People wind the music box movement with this piece, by finger and thumb, from under the box. It fits an upright arbor whose shoulder faces down and is the datum: below it, a plain neck of 1.2 mm and then an M3 right-hand thread reach 6 mm down. On its way the piece passes a 7 mm hole in a wooden board, which lies from 1.8 to 4.8 mm below the datum, and it must not rub there. Below the board it may sweep a radius of 14 mm and reach 15 mm below the datum. Winding is clockwise, seen from beneath, and takes about 0.06 N·m; at the end of winding a hand may apply 0.5 N·m. It turns back slowly while the tune plays. The shop makes 50,000 a year.

At 50,000 a year a butterfly shape is cheapest as a zinc die casting, with only the hole drilled and tapped afterwards. Clockwise winding tightens the right-hand thread until the top seats on the arbor's shoulder.

- **Stem:** 5.6 mm at the top, widening with draft, so it clears the board's hole by 0.6 mm all round. It is 8 mm long, which puts the wings 3.2 mm under the board.
- **Wings:** 20 mm across, 5.5 mm deep and 2.4 mm thick, thinning to 2 mm with draft. At 0.5 N·m each side takes 500 / 20 = 25 N. Beside the stem that bends the wing with 25 × 7.05 = 176 N·mm, about 48 MPa if it were 2 mm thick throughout. The lower corners are rounded for the fingers.
- **Thread:** 7 mm deep in an 8 mm hole, so the arbor's 6 mm end never bottoms before the shoulder seats.

The part in CadQuery (millimetres):

```python
"""Key."""

import cadquery as cq

KEY_STEM = 5.6
KEY_NECK = 8
KEY_WING = 5.5
KEY_SPAN = 20
KEY_THREAD = 3
KEY_THREAD_L = 6


def key_casting():
    wing = (
        cq.Workplane("XY", origin=(0, 0, -KEY_NECK))
        .placeSketch(cq.Sketch().rect(KEY_SPAN, 2.4).vertices().fillet(1))
        .extrude(-KEY_WING, taper=2)
    )
    silhouette = (
        cq.Workplane("XY")
        .box(KEY_SPAN, 6, KEY_NECK + KEY_WING, centered=(True, True, False))
        .translate((0, 0, -KEY_NECK - KEY_WING))
        .edges("|Y and <Z")
        .fillet(4)
    )
    stem = (
        cq.Workplane("XZ")
        .polyline([
            (0, -KEY_NECK - 2.5),
            (KEY_STEM / 2 - 0.6, -KEY_NECK - 2.5),
            (KEY_STEM / 2 + 0.15, -KEY_NECK),
            (KEY_STEM / 2, 0),
            (0, 0),
        ])
        .close()
        .revolve(360, (0, 0), (0, 1))
    )
    return wing.intersect(silhouette).union(stem)


result = (
    key_casting()
    .faces(">Z")
    .workplane(origin=(0, 0, 0))
    .cboreHole(KEY_THREAD - 0.5, KEY_THREAD, KEY_THREAD_L + 1, KEY_THREAD_L + 2)
)
```
